This housing tilts at the end of a robot's wrist and carries the tool flange. Datum: the wrist centre, where the level bend axis meets the twist axis, which points down.

On the bend axis, to the right: seal sleeve (bore 90.5) 48 to 55 mm out; bearing inner ring, bore 90, 55 to 63 out; then a 0.5 mm shim and a gear wheel that clamps this ring by twelve M3 on 83. A 76 mm bearing carrier enters from there to 44.

On the twist axis, downward: seal 59 × 4 at 20 to 24; bearing outer ring 76 × 8 at 55 to 63; retainer, 95 across, with eight M3 on 86.5. Two mitre gears, 72 across, mesh inside; their tips come within 29 of the centre.

Cables pass down the twist axis through a free 50 mm and need shelter above it. The fixed case begins 49 to the right. Peak torque is 95 N m. Grease inside, wash-down outside. 1,500 a year.

Two barrels meet at a right angle with gears inside and cables beside them, so this is a casting: A356, gravity die cast round one sand core, treated to T6 and milled along both axes.

On the bend side the wall between the 76 bore and the 90 journal is 7 mm. The M3 threads sit in its middle, on 83, with 2 mm of metal to each side. The end face stops 0.15 mm short of the gear wheel, so the wheel clamps shim and ring and not the casting.

The lower barrel is 95 outside, which leaves 9.5 mm round the 76 bearing seat. Above the bearing a room of 73 takes the mitre gear. A groove in the floor of the other gear room, down to 28.5 from the centre, clears the tooth tips.

The wall runs on upward as a scoop round the cables. A relief of 61 ahead of the 59 seal seat lets the seal pass the groove's edge uncut. One plug takes grease.

CAD program (CadQuery, mm):

```python
"""Tilting housing."""

import math
import cadquery as cq

LEAD = 0.5
NIP = 0.15  # a clamped bearing ring stands so far proud of its seat, so that the retainer bears on the ring
SHIM = 0.5  # shims are picked in steps of 0.01 about this size
STOCK = 3  # on cast faces that are machined
END_FLOAT = 0.3  # the 90 journal runs on so far past the bearing ring, so that the ring seats on the sleeve and not on the journal's step


class Ring:
    def __init__(self, bore, outside, width):
        self.bore, self.outside, self.width = bore, outside, width


J5_ROLLER, J6_ROLLER = Ring(90, 106, 8), Ring(60, 76, 8)
NECK_SEAL = Ring(53, 59, 4)
PASSAGE = 50
CASE_INNER_Y = -49
J5_BEARING_Y = -55
JOURNAL_Y = J5_BEARING_Y - J5_ROLLER.width
J6_HOUSING_D, J6_TOP, J6_FOOT = 95, -18.5, -63
J6_BEARING_Z, NECK_SEAL_Z, J6_ROOM, J6_PORT, J6_PORT_Y = J6_FOOT + J6_ROLLER.width, -20, 73, (0, -40), 46.5
SCOOP_D, SCOOP_EDGE = 76, [(-24, 23), (5, J6_TOP)]  # the wall that runs from the hub down round the cables; its edge as (y, z)
MITRE_ROOM = 74
MITRE_WALL = 28.5
MITRE_FLOOR = 32
PLUG_Y = -44
PLUG_D = 76
SLEEVE_Y = CASE_INNER_Y + 1
SLEEVE_BORE = 90.5
J5_WHEEL_Y = JOURNAL_Y - SHIM
WHEEL_FACE, RETAINER_FACE = J5_WHEEL_Y + NIP, J6_FOOT + NIP
JOURNAL = [(SLEEVE_BORE + 0.08, SLEEVE_Y), (J5_ROLLER.bore, J5_BEARING_Y + END_FLOAT)]  # diameter, and the y of its shoulder
NECK_RELIEF = (NECK_SEAL.outside + 2, NECK_SEAL_Z - NECK_SEAL.width - LEAD)  # diameter and z: the seal passes the tooth groove's edge freely and meets an unbroken lead-in
TOOTH_GROOVE = (53.5, 73)  # in the floor of the mitre room, for the tips of the teeth
SECTION_PLANE = {"Y": "XY", "Z": "XZ"}


def spin(section, axis, origin=(0, 0, 0)):
    """Revolves a section of (radius, height) corners about the Y or Z axis through origin."""
    return cq.Workplane(SECTION_PLANE[axis], origin=origin).polyline(section).close().revolve(360, (0, 0, 0), (0, 1, 0))


def draft_ends(axis, start, end, angle):
    """A block whose end faces slope away from the die's parting at x = 0."""
    fall = 200 * math.tan(math.radians(angle))
    corners = [(0, start), (200, start + fall), (200, end - fall), (0, end), (-200, end - fall), (-200, start + fall)]
    return cq.Workplane(SECTION_PLANE[axis]).workplane(offset=-200).polyline(corners).close().extrude(400)


def tilting_housing_outside():
    hub = spin([(0, -22), (31, -22), (41, -28), (47, -42), (50, -48), (50, -70), (0, -70)], "Y")
    hub = hub.intersect(draft_ends("Y", WHEEL_FACE - STOCK, -24, 1.6))

    # J6 barrel
    r, neck = J6_HOUSING_D / 2, SCOOP_D / 2 - 3
    barrel = spin([(0, -10), (neck, -10), (neck, -19), (46, -26), (r, -31), (r, -70), (0, -70)], "Z")
    barrel = barrel.intersect(draft_ends("Z", J6_FOOT - STOCK, J6_TOP + 0.4, 0.8))

    # scoop
    (y0, z0), (y1, z1) = SCOOP_EDGE
    scoop = (
        cq.Workplane("YZ")
        .polyline([(y0 - 6, z0), (y0 - 6, z1 - 8), (y1, z1 - 8), (y1, z1), (y0, z0)])
        .close()
        .extrude(SCOOP_D, taper=1.6)
        .mirror("YZ", union=True)
        .intersect(cq.Workplane("XY", origin=(0, 0, J6_FOOT)).circle(SCOOP_D / 2).extrude(z0 - J6_FOOT))
    )
    return hub.union(barrel).union(scoop)


def tilting_housing_core():
    core = spin([(0, J6_TOP), (28, J6_TOP), (30, J6_TOP + 2), (32, 50), (0, 50)], "Z")  # the inside of the scoop
    core = core.cut(cq.Workplane("XY").box(80, 15.1, 80, centered=False).translate((-40, -40, -30)))
    passage = cq.Workplane("XY").circle((PASSAGE - 2) / 2).extrude(J6_FOOT)
    mitre_room = cq.Workplane("XZ", origin=(0, -MITRE_FLOOR - 2, 0)).circle((MITRE_ROOM - 5) / 2).extrude(98 - MITRE_FLOOR)
    j6_room = cq.Workplane("XY", origin=(0, 0, -100)).circle((J6_ROOM - 4) / 2).extrude(97.5 - MITRE_WALL)
    return core.union(passage).union(mitre_room).union(j6_room)


part = tilting_housing_outside().cut(tilting_housing_core())

for d, shoulder in JOURNAL:
    part = part.cut(spin([(d / 2, shoulder), (60, shoulder), (60, shoulder - 30), (d / 2, shoulder - 30)], "Y"))
r = J5_ROLLER.bore / 2
part = part.cut(spin([(r - 0.3, WHEEL_FACE), (r + 1, WHEEL_FACE + 1.3), (r + 1, WHEEL_FACE)], "Y"))  # lead-in

# wheel face and retainer face
part = part.cut(cq.Workplane("XZ", origin=(0, WHEEL_FACE, 0)).circle(60).extrude(STOCK + 3))
part = part.cut(cq.Workplane("XY", origin=(0, 0, RETAINER_FACE)).circle(60).extrude(-(STOCK + 3)))

# carrier seat
carrier_seat = [
    (0, WHEEL_FACE),
    (PLUG_D / 2 + LEAD, WHEEL_FACE),
    (PLUG_D / 2, WHEEL_FACE + LEAD),
    (PLUG_D / 2, PLUG_Y + LEAD),
    (MITRE_ROOM / 2, PLUG_Y + LEAD),
    (MITRE_ROOM / 2, -MITRE_FLOOR),
    (0, -MITRE_FLOOR),
]
part = part.cut(spin(carrier_seat, "Y"))

# J6 seats
relief_d, relief_z = NECK_RELIEF
j6_seats = [
    (0, RETAINER_FACE),
    (J6_ROLLER.outside / 2 + LEAD, RETAINER_FACE),
    (J6_ROLLER.outside / 2, RETAINER_FACE + LEAD),
    (J6_ROLLER.outside / 2, J6_BEARING_Z),
    (J6_ROOM / 2, J6_BEARING_Z),
    (J6_ROOM / 2, -MITRE_WALL),
    (relief_d / 2, -MITRE_WALL),
    (relief_d / 2, relief_z),
    (NECK_SEAL.outside / 2 + LEAD, relief_z),
    (NECK_SEAL.outside / 2, relief_z + LEAD),
    (NECK_SEAL.outside / 2, NECK_SEAL_Z),
    ((NECK_SEAL.bore + 1) / 2, NECK_SEAL_Z),
    ((NECK_SEAL.bore + 1) / 2, J6_TOP + 0.5),
    (0, J6_TOP + 0.5),
]
part = part.cut(spin(j6_seats, "Z"))

# wheel screws and retainer screws: M3, thread at its major diameter, drilled depth and point
point = math.tan(math.radians(20))
m3 = spin([(0, 0), (1.5, 0), (1.5, -7.5), (1.25, -7.5), (1.25, -9), (0, -9 - 1.25 * point)], "Z").val()
wheel_plane = cq.Plane((0, WHEEL_FACE, 0), (1, 0, 0), (0, -1, 0))
retainer_plane = cq.Plane((0, 0, RETAINER_FACE), (1, 0, 0), (0, 0, -1))
for where, count, pcd in ((wheel_plane, 12, 83), (retainer_plane, 8, 86.5)):
    screws = (
        cq.Workplane(where)
        .polarArray(pcd / 2, 180 / count, 360, count)
        .eachpoint(lambda loc: m3.moved(loc), useLocalCoordinates=True)
    )
    part = part.cut(screws)

# grease port: a hole for an M8 grease plug
grease_port = [(0, 5), (9, 5), (9, 0), (4, 0), (4, -13), (3.4, -13), (3.4, -14), (0, -14 - 3.4 * point)]
part = part.cut(spin(grease_port, "Y", (J6_PORT[0], J6_PORT_Y, J6_PORT[1])))

inner, outer = (d / 2 for d in TOOTH_GROOVE)
part = part.cut(spin([(inner, -MITRE_WALL), (outer, -MITRE_WALL), (outer, -MITRE_FLOOR), (inner, -MITRE_FLOOR)], "Y"))

result = part
```
